- The front panel of a lifter's cabinet is screwed down only along its foot. One of these parts on each side holds its top when someone pushes the main switch.
- Datum: the lower M5 stud, on the side lip of the cabinet's base. The upper M5 stud, on the panel's side lip, is 111 mm further forward and 298 mm higher.
- Both lips are flush, so the two studs rise from one plane.
- Near the upper stud, the panel's inner face is 12 mm in front of its centre; the bend there has an inside radius of 2.
- Near the lower stud, the floor is 14 mm below its centre; inside radius 3.
- Load: a 300 N push on the switch gives about 410 N of thrust along each part.
- Inside the cabinet, dry, up to about 55 °C.
- 200 a year, two per lifter.

Thrust along a slender strip means buckling, and that sets the thickness. The studs are √(111² + 298²) = 318 mm apart. A strip 20 x 3 has a second moment of 20 × 3³ / 12 = 45 mm⁴, so with ends free to turn it buckles at π² × 210,000 × 45 / 318² = 920 N, over twice the 410 N. At 2 mm it would give way at about 270 N.

The width comes from the room round the studs. Of the 12 mm in front of the upper one, the bend takes 2, so a half width of 10 uses all the flat. At the lower stud 11 mm are flat. The ends are rounded about the holes and keep to the same 10 mm at any angle.

As both lips are flush, the brace stays flat. It is cut by laser from galvanised DX51D, which needs no paint in a dry cabinet. The 5.5 mm holes slip over both M5 studs.

The part in CadQuery (millimetres):

```python
"""Panel brace. Runs from the base's lip up to the front panel's, and takes a push on the main switch."""

from math import dist
import cadquery as cq

CLEARANCE = {3: 3.4, 4: 4.5, 5: 5.5, 6: 6.6, 8: 9, 10: 11, 18: 19, 20: 21}
HOOD_SCREW_Z = 402
PANEL_SCREW_Y = 196
PANEL_TOP_Z = 700  # where the panels' side lips are held: the back one's by the hood, the front one's by two braces
BRACE_W = 20
BRACE_T = 3
BRACE_FOOT_Y = -85
BRACE_FOOT, BRACE_HEAD = (BRACE_FOOT_Y, HOOD_SCREW_Z), (-PANEL_SCREW_Y, PANEL_TOP_Z)  # y, z


ends = (0, 0), (round(dist(BRACE_FOOT, BRACE_HEAD)), 0)
brace = (
    cq.Workplane("XY")
    .center(ends[1][0] / 2, 0)
    .slot2D(ends[1][0] + BRACE_W, BRACE_W)
    .extrude(BRACE_T)
    .faces(">Z")
    .workplane(origin=(0, 0, 0))
    .pushPoints(ends)
    .hole(CLEARANCE[5])
)

result = brace
```
